This is the drive-side end wall of a dredging head. It carries one bearing of the cutting screw and the motor that turns it by chain. 60 a year.

Datum: the screw's axis, back and up. "Leaning" means turned 10 degrees, top toward the back.
- Bearing housing inside: 96 mm spigot, four M10 bolts on a 120 mm circle, at 45 degrees.
- Motor shaft: 77.5 back, 215 up. Its 70 mm hub passes through and slides 16 mm, leaning, to tension the chain.
- Motor plate inside, held by four M10 bolts. From the shaft, leaning: (-79, -42), (-79, 70), (62, -48), (62, 62).
- The chain pulls up to 7.4 kN, 42 mm outside the plate's middle.
- The chain cover's gasket outside reaches, leaning, from -78 to 138 and up to 345.
- The hood's roof, 137 up, leaning, and its back wall, 147 back, are welded to the inner face.
- The ground is 172 below the axis. Gritty mud.

The chain joins motor and screw outside the plate, so its pull bends the part that stands free above the roof: 7.4 kN × 42 mm = 310 N m. The part is 227 mm wide, and the hub's slot takes 76 mm of that, so 151 mm carries the load. In 12.7 mm S235 that is at most 310,000 / 4,060 mm³ = 76 MPa, a third of the yield strength. The thickness also gives the motor plate's M10 bolts 12.7 mm of thread, so they need no nuts inside the chain case.

It is a flat laser-cut plate, with the four threads tapped afterwards. The upper part leans 10 degrees and runs from -79 to 148 and up to 354, so the cover's gasket has metal behind it all round.

The bearing hole is 96.4 mm, with four 11 mm holes. The hub's way is a slot 76 mm wide and 92 mm long, which leaves 3 mm around the hub over the 16 mm of travel.

The foot is a straight skid 5 mm above the ground, with a sloping heel at the back. Outer corners are rounded to 6 mm. A 4 mm hole lies near the top edge; it is too small to laser in 12.7 mm plate, so it is drilled.

CAD program (CadQuery, mm):

```python
"""Left side plate."""

import math
import cadquery as cq

LUG_T = 12.7
CLEAR = {3: 3.4, 5: 5.5, 6: 6.6, 8: 9, 10: 11, 12: 13.5, 16: 16.5}  # clearance holes, by thread
AUGER_Y = 108
AUGER_Z = 172
LEAN = 10
DRIVE_PLATE_T = LUG_T  # of the left side plate and the motor plate
EDGE_U = -79
ROOF_W = 137
HOOD_BACK = 255
SKID_Z, SCRAPER_Z, SCRAPER_RUN, PLATE_LAP = 5, 62, 52, 6
TOWER_W, TOWER_U, TOWER_CORNER, TOWER_HOLE_D, TOWER_HOLE_DOWN = 354, 148, 20, 4, 8
HOUSING_BOLT_R = 60
HOUSING_SPIGOT_D = 96
CHAIN_PITCH = 25.4
CHAIN_TEETH = 14
CHAIN_LINKS = 32
CHAIN_HUB_D = 70
CHAIN_CENTRES = (CHAIN_LINKS - CHAIN_TEETH) * CHAIN_PITCH / 2
MOTOR_U = 39
MOTOR_W = math.sqrt(CHAIN_CENTRES ** 2 - MOTOR_U ** 2)
MOTOR_SLOT = 16
PLATE_BOLTS = [(-79, -42), (-79, 70), (62, -48), (62, 62)]


def lean(u, w):
    """A point of the leaning side plates, from the auger's axis."""
    a = math.radians(LEAN)
    return (u * math.cos(a) + w * math.sin(a), w * math.cos(a) - u * math.sin(a))


def from_auger(y, z):
    return (y - AUGER_Y, z - AUGER_Z)


HEAD = cq.Workplane("XY").transformed(rotate=(0, 0, -LEAN))


def side_plate(thickness, *top):
    toe = lean(EDGE_U, (SKID_Z - AUGER_Z + EDGE_U * math.sin(math.radians(LEAN))) / math.cos(math.radians(LEAN)))
    plate = (
        cq.Workplane("XY")
        .polyline([toe, from_auger(HOOD_BACK - SCRAPER_RUN + 10, SKID_Z), from_auger(HOOD_BACK + PLATE_LAP, SCRAPER_Z - 8), *top])
        .close()
        .extrude(thickness)
        .edges("|Z")
        .fillet(6)
    )
    holes = (
        cq.Workplane("XY")
        .circle(HOUSING_SPIGOT_D / 2 + 0.2)
        .polarArray(HOUSING_BOLT_R, 45, 360, 4)
        .circle(CLEAR[10] / 2)
        .extrude(thickness)
    )
    return plate.cut(holes)


def motor_way(bolt_d):
    """The slot that the motor's chain wheel slides in, and the holes for the motor plate."""
    return (
        HEAD.center(MOTOR_U, MOTOR_W)
        .slot2D(MOTOR_SLOT + CHAIN_HUB_D + 6, CHAIN_HUB_D + 6, 90)
        .pushPoints(PLATE_BOLTS)
        .circle(bolt_d / 2)
        .extrude(DRIVE_PLATE_T)
    )


def make_left_side_plate():
    c = TOWER_CORNER
    plate = side_plate(
        DRIVE_PLATE_T,
        from_auger(HOOD_BACK + PLATE_LAP, 235),
        lean(TOWER_U, ROOF_W),
        lean(TOWER_U, TOWER_W - c),
        lean(TOWER_U - c, TOWER_W),
        lean(EDGE_U + c, TOWER_W),
        lean(EDGE_U, TOWER_W - c),
    )
    tower_hole = (
        HEAD.center((EDGE_U + TOWER_U) / 2, TOWER_W - TOWER_HOLE_DOWN)
        .circle(TOWER_HOLE_D / 2)
        .extrude(DRIVE_PLATE_T)
    )
    return plate.cut(motor_way(10)).cut(tower_hole)


result = make_left_side_plate()
```
